- Closes the lower end of a sampling needle and pierces the rubber septum of a vial, about every ten minutes.
- Datum: the tube's lower end, z upward.
- Tube: hard-drawn 316 stainless, 1.5 outside, 0.7 bore. A Ø0.5 side hole has its axis at z 11; gas enters there, and the space below it should hold as little old sample as possible.
- The joint must be gas-tight at 414 kPa and flush outside, since it passes O-rings when the needle is fitted.
- Thrust: 80 N in use, 130 N when the drive stalls.
- Up to 210 °C, with solvent vapour.
- 600 a year.

The point is turned from 316 wire, the same steel as the tube, so the two can be laser-welded all round and the seam polished flush. The wire is fed out in steps, so that each cut lies close to the collet and this thin part doesn't bend.

Outside is a 3 mm cone from 1.5 mm down to 0.1 mm, about 26° in all. It parts the septum from the middle and has no open bore to punch out a core.

Behind it, a shank of 0.66 mm enters the 0.7 mm bore and centres the point for welding. It is 9 mm long for another reason: it fills the bore to within 1.75 mm of the side hole's edge, so little old sample can stay there.

Under a 130 N stall the tube's end face alone, 1.38 mm², would see 94 MPa. The weld softens the hard-drawn steel there, but even annealed 316 yields only at about 145 MPa at 210 °C, so it holds with a factor of 1.5.

The part in CadQuery (millimetres):

```python
"""Needle point: origin at its tip, z upward; the tube's lower end, the brief's datum, is at z = 3."""

import cadquery as cq

NEEDLE_D = 1.5
NEEDLE_BORE = 0.7
POINT_L = 3


def turned(*profile):
    """A body of revolution about z through points (diameter, z)."""
    return (
        cq.Workplane("XZ")
        .polyline([(d / 2, z) for d, z in profile])
        .close()
        .revolve(360, (0, 0), (0, 1))
    )


POINT_SHANK = 9
SHANK_D = NEEDLE_BORE - 0.04

result = turned(
    (0, 0),
    (0.1, 0),
    (NEEDLE_D, POINT_L),
    (SHANK_D, POINT_L),
    (SHANK_D, POINT_L + POINT_SHANK),
    (0, POINT_L + POINT_SHANK),
)
```
